A small gear motor sets the cutting height of a robotic mower, and this pinion on its upright shaft drives an acetal gear of 46 teeth, module 1.25, at 40 mm centre distance. The shaft is 6 mm across with a flat 2.5 mm from its centre; from the shoulder where the flat begins, the datum, it rises 11 mm, and the gear's teeth lie between 4 and 11 mm. It turns at 160 rpm for some seconds at a time with about 0.1 N m, 0.2 at peak, in a dry housing without upkeep; the shaft's end has no thread or groove for a fastener. Yearly need: 10,000.

The distance and the gear leave 18 teeth. At the peak, the tooth force is 0.2 N m / 11.25 mm = 18 N, which over 7 mm of face bends a tooth with about 7 MPa. Plastic carries that easily, so the pinion is injection moulded with its teeth in the cavity. It is PA6, because unlike plastics wear each other less than acetal on acetal.

Nothing on the shaft can hold it, so it holds itself in two ways. Its bore is 0.09 mm tighter than the shaft, and a flange of 25.6 mm runs 0.8 mm under the gear's teeth. If the pinion creeps upward, the flange meets the gear. Downward, its hub stands on the shaft's shoulder.

The teeth reach from 3.2 to 11.5 mm, past the gear's face at both ends. The body is hollow from below, with 2 to 2.5 mm in rim, web and hub, and up to 3 mm at the bore's flat, so it shrinks evenly and the teeth stay round.

The model, in CadQuery:

```python
"""Lift pinion. Its flange runs under the gear's teeth, which keep it on its shaft.
The datum, the shaft's shoulder, lies at z = 179 here."""

from math import acos, cos, pi, radians, sin, tan
import cadquery as cq

DRAFT = tan(radians(1.0))
PLASTIC_PRESS = 0.09
MODULE = 1.25
PINION_TEETH = 18
GEAR_Z = (181, 190)
BACKLASH = 0.2
LIFT_FLAT = 2.5


def peg(x, y, z0, z1, d, draft=0.0):
    """A round post or hole that is d across at z0, and grows toward z1 by its draft."""
    length = abs(z1 - z0)
    if not draft:
        return cq.Workplane("XY", origin=(x, y, z0)).circle(d / 2).extrude(z1 - z0)
    up = cq.Vector(0, 0, 1 if z1 > z0 else -1)
    return cq.Workplane(obj=cq.Solid.makeCone(d / 2, d / 2 + draft * length, length, cq.Vector(x, y, z0), up))


def d_bore(d, flat, z0, z1):
    """A shaft or its hole, with one flat toward +x."""
    side = cq.Workplane("XY", origin=(-d, -d, z0)).box(d + flat, 2 * d, z1 - z0, centered=False)
    return peg(0, 0, z0, z1, d).intersect(side)


def gear_outline(teeth, z):
    """Involute teeth of 20 degrees, the first one on +x."""
    pitch, pressure = MODULE * teeth / 2, radians(20)
    base, root, tip = pitch * cos(pressure), pitch - 1.25 * MODULE, pitch + MODULE
    involute = lambda r: tan(acos(base / r)) - acos(base / r)
    half = lambda r: (pi * MODULE - BACKLASH) / (4 * pitch) + involute(pitch) - involute(max(r, base))
    start = max(base, root)
    radii = [start + (tip - start) * f for f in (0, 0.15, 0.4, 0.7, 1)]
    spot = lambda r, angle: (r * cos(angle), r * sin(angle))
    outline = cq.Workplane("XY", origin=(0, 0, z)).moveTo(*spot(root, -half(root)))
    for k in range(teeth):
        mid, step = 2 * pi * k / teeth, 2 * pi / teeth
        rising = [spot(r, mid - half(r)) for r in radii]
        falling = [spot(r, mid + half(r)) for r in reversed(radii)]
        if root < base:
            outline = outline.lineTo(*rising[0])
        outline = (
            outline.spline(rising[1:], includeCurrent=True)
            .threePointArc(spot(tip, mid), falling[0])
            .spline(falling[1:], includeCurrent=True)
        )
        if root < base:
            outline = outline.lineTo(*spot(root, mid + half(root)))
        outline = outline.threePointArc(spot(root, mid + step / 2), spot(root, mid + step - half(root)))
    return outline.close()


GEAR_FACE = 7
PINION_FOOT_Z = GEAR_Z[1] - GEAR_FACE - 0.8

z0, z1 = GEAR_Z
result = (
    gear_outline(PINION_TEETH, PINION_FOOT_Z)
    .extrude(z1 + 0.5 - PINION_FOOT_Z)
    .union(peg(0, 0, z0, PINION_FOOT_Z, MODULE * (PINION_TEETH + 2) + 0.6))
    .cut(peg(0, 0, z1 - 2, z0, 15.2, DRAFT))
    .union(peg(0, 0, z0 - 2, z1 - 1, 10.6, DRAFT))
    .cut(d_bore(6 - PLASTIC_PRESS, LIFT_FLAT - PLASTIC_PRESS / 2, z0 - 2, z1 + 1))
)
```
